A hydraulic cylinder raises a boom by a pin that hangs 127 mm below the boom's underside. The boom is a steel tube, 100 mm wide and 140 high. One of these parts sits on each side of it, so 400 a year, and the cylinder's 98 mm wide eye turns between them on a 29.95 mm pin. The thrust is up to about 18 kN in normal work and 50 kN at the relief valve. As the boom moves, the thrust swings from 33° toward the boom's rear to 40° toward its front, measured from square to the boom. A cable tray's edge meets the outer face, 4 mm above the boom's underside. Outdoor use.

Two flat plates on the boom's sides leave exactly 100 mm for the eye, so each lug is 6 mm S355, laser-cut and welded on. At the relief pressure each takes 25 kN, which bears on the 30 mm hole with 25,000 / (30 × 6) = 139 MPa.

The thrust that leans back by 33° bends the plate most at the boom's lower edge: 13.8 kN × 127 mm, plus 20.9 kN × 29 mm because the plate's middle lies ahead of the pin. The lug therefore widens from a 35 mm radius round the pin to 142 mm there, which keeps bending near 120 MPa. Most of that width lies ahead of the pin.

Above that edge the plate covers the full 140 mm of the boom's side, so long welds run up both edges and not only along the thin bottom corner. Its tip rises 80 mm above the boom. The laser cuts the pin holes to 28 mm only. They are bored to the model's 30 mm through both lugs in one pass after welding, so that the pin goes in straight.

The model, in build123d:

```python
"""Lift lug. X runs forward along the boom and Y up, both from the boom's pivot; the boom's underside is at Y = 110."""

import math
from functools import cache
from build123d import *

KEEL_Y, PLATE_T = 39, 6
RAIL_Y = KEEL_Y + PLATE_T
POST = (90, 140, 4)  # pedestal and tail
BALLAST_T = 30
TILLER = (32, 32, 3)
FORK_T = 6
FORK_Y = TILLER[0] / 2 + 0.5
ARBOR = (26, 33)
SQUARE = (45, 45, 2)  # legs and cup frame
EAR_GAP = 0.5
OUTER = (100, 140, 4)
BOOM_UP = 180
LIFT_PIN = (322, -17)
EAR_Y = 110
EAR_T = 8
NOSE_Y = 42
ARM_Y = 26
BOOM_WIDE, NOSE_WIDE, ARM_WIDE = OUTER[0] + 2 * PLATE_T, 2 * (NOSE_Y + PLATE_T), 2 * (ARM_Y + PLATE_T)
PINS = {  # diameter, length
    "Pivot pin": (35, BOOM_WIDE), "Lift pin": (30, BOOM_WIDE), "Foot pin": (30, 2 * RAIL_Y), "Telescope pin": (20, BOOM_WIDE),
    "Rod pin": (20, 48), "Roller pin": (16, BOOM_WIDE), "Guide rod": (30, 2 * (EAR_Y + EAR_T)), "Nose pin": (25, NOSE_WIDE),
    "Link pin": (25, ARM_WIDE), "Tiller pin": (16, 2 * (FORK_Y + FORK_T + ARBOR[1]) + 0.6), "Ballast pin": (20, POST[0] + 2 * BALLAST_T),
    "Leg pin": (20, SQUARE[1] + 2 * (EAR_GAP + PLATE_T))}


def sin(angle):
    return math.sin(math.radians(angle))


def cos(angle):
    return math.cos(math.radians(angle))


def polar(radius, angle, centre=(0, 0)):
    return centre[0] + radius * cos(angle), centre[1] + radius * sin(angle)


def heading(a, b):
    return math.degrees(math.atan2(b[1] - a[1], b[0] - a[0]))


def belt(*corners):
    """An outline drawn anticlockwise round points (x, y) and circles (x, y, r); a negative r is a hollow."""
    wheels = [(c[0], c[1], c[2] if len(c) > 2 else 0) for c in corners]
    runs = []
    for a, b in zip(wheels, wheels[1:] + wheels[:1]):
        out = heading(a, b) - 90 - math.degrees(math.asin((b[2] - a[2]) / math.dist(a[:2], b[:2])))
        runs.append((polar(a[2], out, a), polar(b[2], out, b), out))
    with BuildSketch() as outline:
        with BuildLine():
            for wheel, before, after in zip(wheels, runs[-1:] + runs, runs):
                turn = (after[2] - before[2]) % 360 if wheel[2] > 0 else -((before[2] - after[2]) % 360)
                if wheel[2]:
                    ThreePointArc(before[1], polar(wheel[2], before[2] + turn / 2, wheel), after[0])
                Line(after[0], after[1])
        make_face()
    return outline.sketch


def holes(d, *places):
    """Holes right through, along Z."""
    with Locations(*places):
        Hole(d / 2)


BOOM_LOW, BOOM_HIGH = BOOM_UP - OUTER[1] / 2, BOOM_UP + OUTER[1] / 2


@cache
def make_lift_lug():
    with BuildPart() as lug:
        extrude(belt((*LIFT_PIN, 35), (422, BOOM_LOW), (412, BOOM_HIGH), (325, 315, 15), (302, 310, 10), (280, BOOM_LOW)), PLATE_T)
        holes(PINS["Lift pin"][0], LIFT_PIN)
    return lug.part


result = make_lift_lug()
```
